A toy robot's right arm is a hollow shell in two halves, and this is the half that faces outward. Datum is the shoulder point on the flat seam; positions are forward, then up. The elbow is at (0, −36.4), and the forearm runs level to a cuff that ends at 64 mm. The other half has screw wells that cross the seam by 2, 2 and 8 mm at (0, −19), (7, −36.4) and (42, −36.4), each with a socket 4.8 mm wide and 1 mm deep. Their 2.3 mm tapping screws reach 6.2 mm past the socket's floor. The cuff holds a separate hand: a rounded triangle, corner down, of 21.7 mm mean radius with 1.8 mm lobes. The hand's flange is 1.2 mm wider all round and lies 5.7 to 7.1 mm inside the cuff's mouth. A child may pull the hand with 90 N. Need: 60,000 a year.

The pull decides the cuff. I close it round the hand's neck with 0.15 mm of play, so a lip overlaps the flange by about 1 mm. This half has some 70 mm of that lip, so 45 N presses on it with about 0.6 MPa. The lip is about 2 mm thick. Two ribs behind the flange, 1.1 mm thick, keep the hand from being pushed in. The triangular bore keeps it from turning.

The rest is an ABS shell with a 1.5 mm wall, tough enough for drops. Three 4.6 mm bosses, with 1.85 mm pilots, end 1, 1 and 7 mm from the seam and enter the other half's sockets with 0.1 mm a side. They line up the halves, so the seam needs no tongue.

No hole shows on this side, since the screws come from the other one. Everything draws square to the seam in a two-plate mould, gated at the elbow.

CAD program (FreeCAD, mm):

```python
"""Right arm outer."""

import FreeCAD as App
import Part
from FreeCAD import Vector
from math import cos, pi, radians, sin, tan

WALL = 1.5
RIB = 1.1
FINE_DRAFT = 0.6  # on ribs, bosses and bores
PLAY = 0.15  # a side, between mouldings
ELBOW_DROP = 36.4
CUFF = 64
LOBE = 1.8  # how far the three corners of cuff and hand stand out of the round
# place along the arm, half width, thickness
UPPER_ARM = [(12, 2.6, 2.1), (11, 5.6, 2.7), (8.7, 9.2, 3.4), (5, 12, 4.6), (0, 13.5, 6.4), (-7, 13.8, 10),
             (-14, 13.8, 13), (-22, 13.5, 14.2), (-30, 13, 13.4), (-ELBOW_DROP, 12, 12)]
FOREARM = [(-16, 3, 0), (-14.6, 6.6, 0), (-11.5, 10.6, 0), (-6.5, 13.9, 0), (0, 15.4, 0), (9, 16.2, 0.1), (19, 17.6, 0.3), (29, 19.8, 0.55), (39, 22.4, 0.8),
           (48, 24.4, 1), (54, 25.2, 1), (58, 25.1, 1), (60, 24.7, 1)]
CUFF_R = 24
HAND_R = 21.7
HAND_START = -7.1  # from the cuff's end
SCREW_D = 2.3
PILOT = 1.85
CLEAR = 2.6
BOSS_D = 2 * SCREW_D
ARM_SCREWS = [(0, -19, 1, 11.8), (7, -ELBOW_DROP, 1, 14.3), (42, -ELBOW_DROP, 7, 20.8)]
HAND_FLANGE = (1.2, 1.4)  # width, thickness
HAND_SEAT = HAND_START + HAND_FLANGE[1] + 0.1


def oblong(x0, x1, y0, y1, z):
    return Part.makePolygon([Vector(x0, y0, z), Vector(x1, y0, z), Vector(x1, y1, z), Vector(x0, y1, z), Vector(x0, y0, z)])


def prism(x0, x1, y0, y1, z0, z1, draft):
    """The oblong at z0, drawn to z1 and narrowing by the draft."""
    by = (z1 - z0) * tan(radians(draft))
    return Part.makeLoft([oblong(x0, x1, y0, y1, z0), oblong(x0 + by, x1 - by, y0 + by, y1 - by, z1)], True, True)


def rib(x0, x1, y0, y1, tip, root):
    """A wall of this plan at its tip, thickening toward its root."""
    return prism(x0, x1, y0, y1, tip, root, -FINE_DRAFT)


def peg(x, y, d, tip, root):
    """A round post, d across at its tip and thickening toward its root."""
    length = root - tip
    post = Part.makeCone(d / 2, d / 2 + length * tan(radians(FINE_DRAFT)), length)
    post.Placement = App.Placement(Vector(x, y, tip), App.Rotation(Vector(1, 0, 0), Vector(0.6, 0.8, 0)))
    return post


def turned(profile, x=0, y=0):
    """A profile of (radius, z) revolved about an upright axis."""
    points = [Vector(0.6 * r, 0.8 * r, z) for r, z in profile]
    section = Part.Face(Part.makePolygon(points + points[:1]))
    return section.revolve(Vector(0, 0, 0), Vector(0, 0, 1), 360).translated(Vector(x, y, 0))


def ring(points):
    curve = Part.BSplineCurve()
    curve.interpolate(Points=points, PeriodicFlag=True, Parameters=[float(k) for k in range(len(points) + 1)])
    return Part.Wire([curve.toShape()])


def three_lobed(x, radius, share):
    """The rounded triangle of cuff and hand, across the forearm at x, with a corner toward -y."""
    points = []
    for k in range(24):
        a = radians(15 * k)
        reach, swing = radius + share * LOBE * sin(3 * a), 3 * share * LOBE * cos(3 * a)
        points.append(Vector(x, reach * sin(a) + swing * cos(a) - ELBOW_DROP, swing * sin(a) - reach * cos(a)))
    return ring(points)


def shrunk(rows, wall):
    """Rows of (place, sizes ...) moved inward, square to their own slope."""
    moved = []
    for k, row in enumerate(rows):
        a, b = rows[max(k - 1, 0)], rows[min(k + 1, len(rows) - 1)]
        normal = Vector(a[1] - b[1], b[0] - a[0], 0)
        normal.normalize()
        inward = wall if rows[-1][0] > rows[0][0] else -wall
        moved.append((row[0] - inward * normal.x, row[1] - inward * normal.y, *row[2:]))
    return moved


def arm_skin(wall=0):
    """Upper arm and forearm."""
    sections = []
    for row, moved in zip(UPPER_ARM, shrunk(UPPER_ARM, wall)):
        thick = row[2] - wall * (1.05 if row[0] < 10 else 0.7)
        sections.append(ring([Vector(moved[1] * sin(k * pi / 8), moved[0], -thick * cos(k * pi / 8)) for k in range(16)]))
    upper_arm = Part.makeLoft(sections, True, False, False, 8)
    forearm = Part.makeLoft([three_lobed(x, r, share) for x, r, share in shrunk(FOREARM, wall)], True, False, False, 8)
    return upper_arm.fuse(forearm)


def bosses(screws, root=60):
    return [peg(x, y, BOSS_D, meet, root) for x, y, meet, _ in screws]


def pilots(screws):
    """Pilot holes with their lead-in."""
    return [turned([(0, meet - 1), (CLEAR / 2, meet - 1), (CLEAR / 2, meet), (PILOT / 2, meet + 0.5),
                    (PILOT / 2 - (end - meet) * tan(radians(FINE_DRAFT)), end), (0, end)], x, y)
            for x, y, meet, end in screws]


def lobed_prism(radius, z0, z1):
    """Along the forearm, from z0 to z1 past the cuff's end."""
    return Part.Face(three_lobed(CUFF + z0, radius, 1)).extrude(Vector(z1 - z0, 0, 0))


def up_to(x, start=0):
    return prism(-60, x, -90, 40, start, 50, 0.7)


def arm_shell():
    room = arm_skin(WALL).common(up_to(CUFF + HAND_SEAT + 0.25, -1))
    cuff = lobed_prism(CUFF_R, -5, 1)
    cuff_bore = lobed_prism(HAND_R + PLAY, HAND_SEAT - 1, 1)
    solid = arm_skin().common(up_to(FOREARM[-1][0] - 0.1, -1)).fuse(cuff).common(up_to(CUFF))
    backstops = [rib(CUFF - 14, CUFF + HAND_START - 0.2, y - RIB / 2, y + RIB / 2, 11, 40) for y in (8 - ELBOW_DROP, -8 - ELBOW_DROP)]
    return solid.cut(room).cut(cuff_bore), backstops


def make_right_arm_outer():
    arm, backstops = arm_shell()
    within = arm_skin(1)
    for feature in bosses(ARM_SCREWS) + backstops:
        arm = arm.fuse(feature.common(within))
    for pilot in pilots(ARM_SCREWS):
        arm = arm.cut(pilot)
    return arm


result = make_right_arm_outer()
Part.show(result)
```
